The left arm of a toy robot is a flat plate that rocks on a shoulder rod. This part gives it a rounded, jointed look from outside. Origin: the rod's axis on the plate's outer face; x backward, y up.

- The plate is 0.5 mm thick. Its outline is four discs: radius 8.15 at (1.8, 9.6), 5.75 at (1.4, −4.6), 6.35 at (−11.6, −9.8), 5.95 at (−23, −14.3), joined in turn by necks 9.7, 7.9 and 7.3 mm wide.
- Notches in its edge: on the first disc at 100° and 215°, 3.1 mm wide, floor 7.32 mm from the disc's centre; on the last at 80° and 260°, 2.5 mm wide, floor at 5.12 mm.
- Rivet and washers at the origin: 5.5 mm across, 1.12 mm high.
- At most 12 mm off the plate.
- Owners push the hand with about 1 N to pose the arm.
- 20,000 yearly, indoors.

A hollow pressing keeps the arm light, and the 0.5 mm plate behind it takes the posing force. I draw it from 0.23 mm steel, trim it, then tin it and lacquer it black.

Four round bosses stand for shoulder, elbow, forearm and hand, each 0.35 mm inside the plate's edge so that the plate borders the shell evenly. They are 6.4, 7.2, 6 and 3 mm high, and the shoulder has a 0.6 mm button. Lower webs join them. The first web is 4.4 mm high and passes over the rivet with about 3 mm to spare. Sideways the washer sets its width, 9.5 mm: the washer reaches 2.75 mm from the rod's axis, and the web's inner wall stands at 2.99 mm, which leaves 0.24 mm at the foot and, with the draft, 0.2 mm at the rivet's top. The wall of a 9 mm web would stand at 2.74 mm and foul the washer. On the plate's 9.7 mm neck this web has a border of only 0.1 mm, so I ask the plate's designer to widen that neck to 10.2 mm, which makes it 0.35 mm as elsewhere.

The walls have 5° draft, the top edges are rounded 1.1 to 1.5 mm, and the bosses blend into the webs, because sharp corners would tear thin sheet in the draw. A claw is sunk 0.25 mm into the hand. Four tabs pass the notches and fold behind the plate, two at each end of the arm.

The model, in CadQuery:

```python
"""Left arm shell."""

import math
import cadquery as cq

TIN, TIN_R = 0.23, 0.2  # thickness, inner bend radius
PLATE = 0.5
TAB_L = 1.6
FIELD_H = 0.25
COLLAR_H = 0.6  # upright foot of a pressing, from which its tabs run
SHOULDER, ELBOW, FOREARM, HAND = (1.8, 9.6), (1.4, -4.6), (-11.6, -9.8), (-23, -14.3)
ARM_BOSSES = ((SHOULDER, 7.8, 6.4, 1.2), (ELBOW, 5.4, 7.2, 1.4), (FOREARM, 6, 6, 1.1), (HAND, 5.6, 3, 1.5))  # radius, height, edge
ARM_WEBS = ((SHOULDER, ELBOW, 9.5, 4.4), (ELBOW, FOREARM, 7.2, 4.1), (FOREARM, HAND, 6.6, 2.6))  # width, height; the first clears the rod's washer
ARM_DRAFT = 5
WEB_EDGE = 1.3
ARM_BLEND = 0.9
BUTTON_R, BUTTON_H = 3.7, 0.6
CLAW_ANGLE, CLAW_EYE_D, CLAW_HALF = 185, 2.6, 35
ARM_TABS = ((0, 100, 2.6), (0, 215, 2.6), (3, 80, 2), (3, 260, 2))  # boss, direction, width


def polar(length, angle, start=(0, 0)):
    return (start[0] + length * math.cos(math.radians(angle)), start[1] + length * math.sin(math.radians(angle)))


def outline(corners):
    """A polygon whose corners may carry a radius: (x, y) or (x, y, r)."""
    sketch = cq.Sketch().polygon([c[:2] for c in [*corners, corners[0]]])
    for c in corners:
        if len(c) > 2:
            corner = cq.selectors.NearestToPointSelector((c[0], c[1], 0))
            sketch = sketch.reset().vertices(corner).fillet(c[2])
    return sketch.reset()


def rim_tab(place, angle, width, reach, through):
    """A tab on a pressing's rim at z = 0, from a point on the wall's outside.
    It passes a sheet of that thickness and is folded inward under it."""
    x, y = polar(1, angle)
    section = [
        (-TIN, 0.2),
        (-TIN, -through, TIN_R),
        (-reach, -through),
        (-reach, -through - TIN),
        (0, -through - TIN, TIN_R + TIN),
        (0, 0.2),
    ]
    plane = cq.Plane(origin=(*place, 0), xDir=(x, y, 0), normal=(y, -x, 0))
    return cq.Workplane(plane).placeSketch(outline(section)).extrude(width / 2, both=True)


def web_plane(a, b):
    """Across the web from a to b."""
    along = cq.Vector(*b, 0) - cq.Vector(*a, 0)
    return cq.Plane(origin=(*a, 0), xDir=cq.Vector(0, 0, 1).cross(along), normal=along), along.Length


def arm_form(inset, below=0):
    """Four cups, each blended into the web that leads to it."""
    lean = math.tan(math.radians(ARM_DRAFT))
    form = cq.Workplane()
    for (at, radius, height, edge), seam in zip(ARM_BOSSES, (60, 340, 110, 200)):
        r, h = radius - inset, height - inset
        top = [(0, h)]
        if at == SHOULDER:
            top = [(BUTTON_R - 0.4 * inset, h), (BUTTON_R - 1.6, h + BUTTON_H, 3 - inset), (0, h + BUTTON_H)]
        section = [(0, COLLAR_H), (r, COLLAR_H), (r - lean * (h - COLLAR_H), h, edge - inset), *top]
        cup = cq.Workplane("XZ").placeSketch(outline(section)).revolve(360, (0, 0, 0), (0, 1, 0))
        form = form.union(cup.rotate((0, 0, 0), (0, 0, 1), seam).translate((*at, 0)))

    for a, b, width, height in ARM_WEBS:
        w, h = width / 2 - inset, height - inset
        half = [(w, COLLAR_H), (w - lean * (h - COLLAR_H), h, WEB_EDGE - inset)]
        plane, length = web_plane(a, b)
        section = outline(half + [(-x, *rest) for x, *rest in half[::-1]])
        web = cq.Workplane(plane).placeSketch(section).extrude(length)
        own_edges = cq.Compound.makeCompound(form.edges().vals() + web.edges().vals())

        def is_joint(edge):
            """Whether the edge arose where the web meets the cups."""
            middle = edge.positionAt(0.5)
            return middle.z > COLLAR_H + 0.1 and own_edges.distance(cq.Vertex.makeVertex(*middle.toTuple())) > 1e-3

        form = form.union(web).edges().filter(is_joint).fillet(ARM_BLEND + inset)

    foot = form.faces("<Z").val()
    form = form.union(cq.Workplane(obj=cq.Solid.extrudeLinear(foot, cq.Vector(0, 0, -COLLAR_H - below))))

    # the claw is sunk into the hand
    reach = ARM_BOSSES[3][1] + 2
    gap = 0.1 + inset
    floor = cq.Plane(
        origin=(*HAND, ARM_BOSSES[3][2] - FIELD_H - inset),
        xDir=(*polar(1, CLAW_ANGLE), 0),
        normal=(0, 0, 1),
    )
    eye = cq.Workplane(floor).moveTo(-1, 0).circle(CLAW_EYE_D / 2 + gap).extrude(1)
    claw = (
        cq.Workplane(floor)
        .polyline([(-0.8, 0), polar(reach, -CLAW_HALF), polar(reach, CLAW_HALF)])
        .close()
        .offset2D(gap)
        .extrude(1)
        .union(eye)
    )
    return form.cut(claw)


shell = arm_form(0).cut(arm_form(TIN, 1))
for boss, angle, width in ARM_TABS:
    at, radius = ARM_BOSSES[boss][:2]
    shell = shell.union(rim_tab(polar(radius - 0.05, angle, at), angle, width, TAB_L, PLATE))

result = shell
```
